- Leads the cables and hoses up the turning axis of a robot base, and keeps the reducer's grease away from them.
- Heights are in mm above the floor.
- Base: a 90 H7 hole from 76 to 96, with a machined face at 96. The joint must be grease-tight and never turn.
- A hollow gear with a 100 bore spins round the tube from 206 to 362, at up to 975 rpm.
- A lip seal for a 90 shaft, fixed in the turret, runs on the tube from 364 to 376, at up to 130°/s.
- Above the seal the turret's hole is 94 wide and ends at 385.
- Inside: three cables of 18, one of 11, five of 8 and two hoses of 10. They twist half a turn each way. Push-in liners for an 80 bore, with a 3 mm lip, protect them at both ends.
- 400 a year.

Honed C45 tube already has the 80 mm bore, so only the outside and the ends need turning. The eleven lines fill about 28% of the liner's 76 mm bore, which leaves them free to twist.

The outside is 90 mm, giving a 5 mm wall, 5 mm of clearance to the spinning gear and 2 mm to the turret's hole. The top end is ground, because the seal runs there.

The foot is ground to 90.09 mm over 20 mm of length. Its press fit in the 90 H7 hole closes the grease room and stops the tube turning. A collar of 98 mm, 6 mm high, lands on the machined face and sets the height.

The tube ends at 382 mm, so the upper liner's lip comes level with the turret's face at 385 mm. Both mouths are chamfered for the liners.

CAD program (build123d, mm):

```python
"""Cable tube."""

from build123d import *

HUB_TOP = 385
TUBE, TUBE_BORE, TUBE_COLLAR, GREASE_FLOOR = 90, 80, 98, 96
TUBE_FOOT, TUBE_TOP = GREASE_FLOOR - 20, HUB_TOP - 3
TUBE_SEAT = TUBE + 0.09


def cable_tube_profile():
    """Pressed into the base's grease floor; the turret's seal runs on its top end."""
    low, top, seat = TUBE_FOOT, TUBE_TOP, TUBE_SEAT
    return [(TUBE_BORE + 3, low), (seat - 2, low), (seat, low + 1.5), (seat, GREASE_FLOOR), (TUBE_COLLAR, GREASE_FLOOR), (TUBE_COLLAR, GREASE_FLOOR + 6), (TUBE, GREASE_FLOOR + 6),
            (TUBE, top - 3), (TUBE - 2, top), (TUBE_BORE + 3, top), (TUBE_BORE, top - 1.5), (TUBE_BORE, low + 1.5)]


profile = cable_tube_profile()

with BuildPart() as piece:
    with BuildSketch(Plane.XZ):
        Polygon(*[(d / 2, z) for d, z in profile], align=None)
    revolve(axis=Axis.Z)

result = piece.part
```
